- Covers the sloping control face of a bench balance, round a touchscreen, a power key and a lamp, and hides the gaps between them and the housing.
- Datum: centre of the screen, x to the right, y up the slope.
- It lies in a recess 0.25 mm deep: x = ±94.8, y = -58.3 to 42.3. The recess's lower edge is bowed, 12 mm higher at the sides, with corner radii of 25.3 mm below and 6.3 mm above.
- Screen: cover glass 127 x 82 mm, picture 108 x 64 mm. The glass is touched directly.
- Key: at (-76, 12), housing 16 x 15 mm, moving cap 13 x 12 mm.
- Lamp: 3 mm across, at (-76, 24).
- Glass and key housing lie level with the recess's floor.
- Gloved fingers and splashes of water or 70% ethanol reach it.
- 2,500 a year.

A thin printed skin is enough here, since housing, glass and key already form one level floor. I use polyester film, which stands water and ethanol. At 0.25 mm, adhesive included, it fills the recess flush, so its outer edge doesn't stand up to be peeled. The edge of the screen's window does stand 0.25 mm above the glass, and there the adhesive has a lap of at least 5.5 mm to hold by. The outline is 0.3 mm smaller than the recess all round, for easy laying.

The screen's window is 116 x 66 mm. It clears the picture by 4 mm at the sides and 1 mm above and below, and the finger meets glass, not film. The film still laps onto the glass by 5.5 mm at the sides and 8 mm above and below, which covers the gap round it.

The key's window leaves 0.3 mm round the cap, so that it moves freely, and 1.2 mm of film on its housing. The lamp's hole is 3.4 mm.

The film is printed, then die-cut, outline and windows alike. The narrowest web, between key and lamp, is 4 mm, so it won't tear when the film is peeled from its backing.

The model, in FreeCAD:

```python
"""Overlay. The origin lies 44 mm up the slope from the screen's centre."""

import FreeCAD as App
import Part
from FreeCAD import Vector

BOW_FRONT = 12
FILM = 0.25
OVERLAY_OUTLINE = (94.5, -102, -2, 25, 6)
SCREEN_AT, SCREEN_WINDOW = (0, -44), (116, 66)
KEY_AT = (-76, -32)
KEY_CAP = (13, 12)
LAMP_AT = (-76, -20)


def upright_edges(shape):
    return [e for e in shape.Edges if abs(e.tangentAt(e.FirstParameter).z) > 0.99]


def plan(outline, bow, height):
    """A plate with a rounded outline and a bowed front."""
    half, front, rear, front_radius, rear_radius = outline
    front_left, front_right = Vector(-half, front + bow, 0), Vector(half, front + bow, 0)
    rear_left, rear_right = Vector(-half, rear, 0), Vector(half, rear, 0)
    wire = Part.Wire([
        Part.Arc(front_left, Vector(0, front, 0), front_right).toShape(),
        Part.LineSegment(front_right, rear_right).toShape(),
        Part.LineSegment(rear_right, rear_left).toShape(),
        Part.LineSegment(rear_left, front_left).toShape(),
    ])
    plate = Part.Face(wire).extrude(Vector(0, 0, height))
    corners = [e for e in upright_edges(plate) if e.CenterOfMass.y < front + bow + 0.01]
    plate = plate.makeFillet(front_radius, corners)
    corners = [e for e in upright_edges(plate) if e.CenterOfMass.y > rear - 0.01]
    return plate.makeFillet(rear_radius, corners)


def window(at, width, depth, radius):
    """A cutter for a rounded rectangular opening, centred on a point."""
    corner = Vector(at[0] - width / 2, at[1] - depth / 2, -1)
    box = Part.makeBox(width, depth, FILM + 2, corner)
    return box.makeFillet(radius, upright_edges(box))


overlay = plan(OVERLAY_OUTLINE, BOW_FRONT, FILM)
overlay = overlay.cut(window(SCREEN_AT, *SCREEN_WINDOW, 0.5))
overlay = overlay.cut(window(KEY_AT, KEY_CAP[0] + 0.6, KEY_CAP[1] + 0.6, 1.3))
overlay = overlay.cut(Part.makeCylinder(1.7, FILM + 2, Vector(*LAMP_AT, -1)))

result = overlay
Part.show(result)
```
